A video transmitter has to be held on the deck of a quadcopter's electronics bay, and come out without tools. Origin at the transmitter's centre, z = 0 on the deck.

The transmitter is 20 x 20 mm and 3.5 mm thick, shield can down. It rests on a sponge pad of the same outline, 2 mm thick, which should end up squeezed to 1.4 mm. A heat sink 13 mm square hangs 8 mm down from the can through pad, bracket and deck. Two M2 x 5 screws come up through the 1.7 mm deck at (0, ±14.5). A circuit board lies above at z = 9.9. With its sink the transmitter weighs 5.3 g, so a ten-g landing makes 0.5 N. 3,000 a year.

Snap hooks answer "without tools", and nylon lets them flex many times. The rest is a small moulded tray.

The floor is 1.2 mm thick, with a 14 mm window that clears the heat sink by 0.5 mm a side. Walls that rise to 4 mm above the deck leave 0.2 mm round the transmitter. Two ears carry M2 inserts in 3 mm holes.

The hooks catch the board's top edge at 6.1 mm: 1.2 of floor, 1.4 of squeezed pad and 3.5 of transmitter. The pad's spring then takes up the play. Each hook is 1 mm thick at the tip and overlaps the board by 0.4 mm. Over a 4.9 mm arm that strains the root by 1.5 x 1.09 x 0.4 / 4.9² = 2.7 %, which nylon bears. The steel that forms each barb comes up through a window in the floor, so the mould needs no slides.

The part in FreeCAD (millimetres):

```python
"""Transmitter bracket. A tray with two screw ears and two snap hooks."""

import FreeCAD as App
import Part
from FreeCAD import Vector
from math import radians, sin, cos, tan

DRAFT = 1
SLOPE = tan(radians(DRAFT))
SHUT_OFF = 4                                    # the lean of edges along which a mould's halves shut on each other
SHUT_SLOPE = tan(radians(SHUT_OFF))
M2_INSERT = (3, 3)
FOOT_H = 5                                      # from the ground to the underside of the moulding whose top is the deck
GUARD_H = 9
GUARD_TOP = FOOT_H + GUARD_H
HOOK_W, HOOK_T, HOOK_BARB, HOOK_NOSE, HOOK_PLAY = 4, 1, 0.5, 1.1, 0.1
HOOK_BLADE = 1.2                                # the steel under a barb, at its thin end
VTX_SIDE, VTX_SHIELD, VTX_PCB = 20, 2.5, 1
SINK_WINDOW = 14
VTX_PAD_T, VTX_PAD_SQUEEZE = 2, 0.6             # sponge rubber, which keeps the board against the hooks
TRAY_WALL, TRAY_H, TRAY_EAR_D = 1.2, 4, 5.6
TRAY_SCREWS = [(0, -14.5), (0, 14.5)]
VTX_Z = GUARD_TOP + TRAY_WALL + VTX_PAD_T - VTX_PAD_SQUEEZE


def across(profile, half_width):
    """A side profile of (x, z) corners, extruded to both sides."""
    points = [Vector(x, -half_width, z) for x, z in profile]
    return Part.Face(Part.makePolygon(points + points[:1])).extrude(Vector(0, 2 * half_width, 0))


def lengthwise(profile, x0, x1):
    """An end profile of (y, z) corners, extruded from x0 to x1."""
    points = [Vector(x0, y, z) for y, z in profile]
    return Part.Face(Part.makePolygon(points + points[:1])).extrude(Vector(x1 - x0, 0, 0))


def hook_taper(profile, root):
    """A side profile of (x, z) corners, as wide as a hook: it narrows from z = root towards the first corner."""
    way = 1 if profile[0][1] > root else -1
    xs, zs = zip(*profile)
    side = [(HOOK_W / 2 - way * (z - root) * SHUT_SLOPE, z) for z in (min(zs) - 1, max(zs) + 1)]
    ends = lengthwise(side + [(-y, z) for y, z in side[::-1]], min(xs) - 1, max(xs) + 1)
    return across(profile, HOOK_W).common(ends)


def snap_hook(x, root, catch):
    """A hook beside a face at x: its arm runs from z = root, its barb bears at z = catch."""
    way = 1 if catch > root else -1
    face, tip, lean = x + HOOK_PLAY, catch + way * HOOK_NOSE, abs(catch - root) * SLOPE
    return hook_taper([(face + HOOK_T, tip), (face + 0.05, tip), (face - HOOK_BARB, catch + way * 0.2), (face - HOOK_BARB, catch), (face, catch),
                       (face + lean, root), (face + HOOK_T + 2 * lean, root)], root)


def hook_window(x, root, catch, through):
    """The way of the steel that forms a hook's barb and inner face, from the catch out through the wall to z = through."""
    face, depth = x + HOOK_PLAY, abs(catch - through)
    return hook_taper([(face, catch), (face + depth * SLOPE, through), (face - HOOK_BLADE - depth * SHUT_SLOPE, through), (face - HOOK_BLADE, catch)], root)


def sink_window():
    """The transmitter's heat sink hangs through this opening in its pad, its bracket and the deck."""
    window = Part.makeBox(SINK_WINDOW, SINK_WINDOW, TRAY_WALL, Vector(-SINK_WINDOW / 2, -SINK_WINDOW / 2, 0))
    return window.makeFillet(0.8, [e for e in window.Edges if e.BoundBox.ZLength > TRAY_WALL / 2])


def tray_outline(half, z):
    """The tray's outline with its ears at height z, drawn in by the draft."""
    inset = z * SLOPE
    ear, root = TRAY_EAR_D / 2, 0.001           # a minute radius where an ear meets the wall, which grows with the draft
    quarter = half - 2
    turns = [(quarter, quarter, 2 - inset, 0, 90),
             (ear + root, half + root, root + inset, 270, 180),
             (0, TRAY_SCREWS[1][1], ear - inset, 0, 180),
             (-ear - root, half + root, root + inset, 360, 270),
             (-quarter, quarter, 2 - inset, 90, 180)]
    turns += [(-x, -y, r, a + 180, b + 180) for x, y, r, a, b in turns]
    arcs = [[Vector(x + r * cos(radians(t)), y + r * sin(radians(t)), z) for t in (a, (a + b) / 2, b)]
            for x, y, r, a, b in turns]
    edges = []
    for arc, following in zip(arcs, arcs[1:] + arcs[:1]):
        edges.append(Part.Arc(*arc).toShape())
        edges.append(Part.LineSegment(arc[-1], following[0]).toShape())
    return Part.Wire(edges)


VTX_CATCH = VTX_Z - GUARD_TOP + VTX_SHIELD + VTX_PCB

inner = VTX_SIDE + 4 * HOOK_PLAY
half = (inner + 2 * TRAY_WALL + 0.2) / 2
tray = Part.makeLoft([tray_outline(half, 0), tray_outline(half, TRAY_H)], True, True)
tray = tray.cut(Part.makeBox(inner, inner, TRAY_H, Vector(-inner / 2, -inner / 2, TRAY_WALL)))
tray = tray.cut(Part.makeBox(2 * inner, HOOK_W + 2.4, TRAY_H, Vector(-inner, -(HOOK_W + 2.4) / 2, TRAY_WALL)))

hook = snap_hook(VTX_SIDE / 2, TRAY_WALL, VTX_CATCH)
window = hook_window(VTX_SIDE / 2, TRAY_WALL, VTX_CATCH, 0)
tray = tray.multiFuse([hook.rotated(Vector(0, 0, 0), Vector(0, 0, 1), angle) for angle in (0, 180)]).removeSplitter()
for angle in (0, 180):
    tray = tray.cut(window.rotated(Vector(0, 0, 0), Vector(0, 0, 1), angle))

tray = tray.cut(sink_window())
for x, y in TRAY_SCREWS:
    tray = tray.cut(Part.makeCylinder(M2_INSERT[0] / 2, TRAY_H + 2, Vector(x, y, -1)))

result = tray.removeSplitter()
Part.show(result)
```
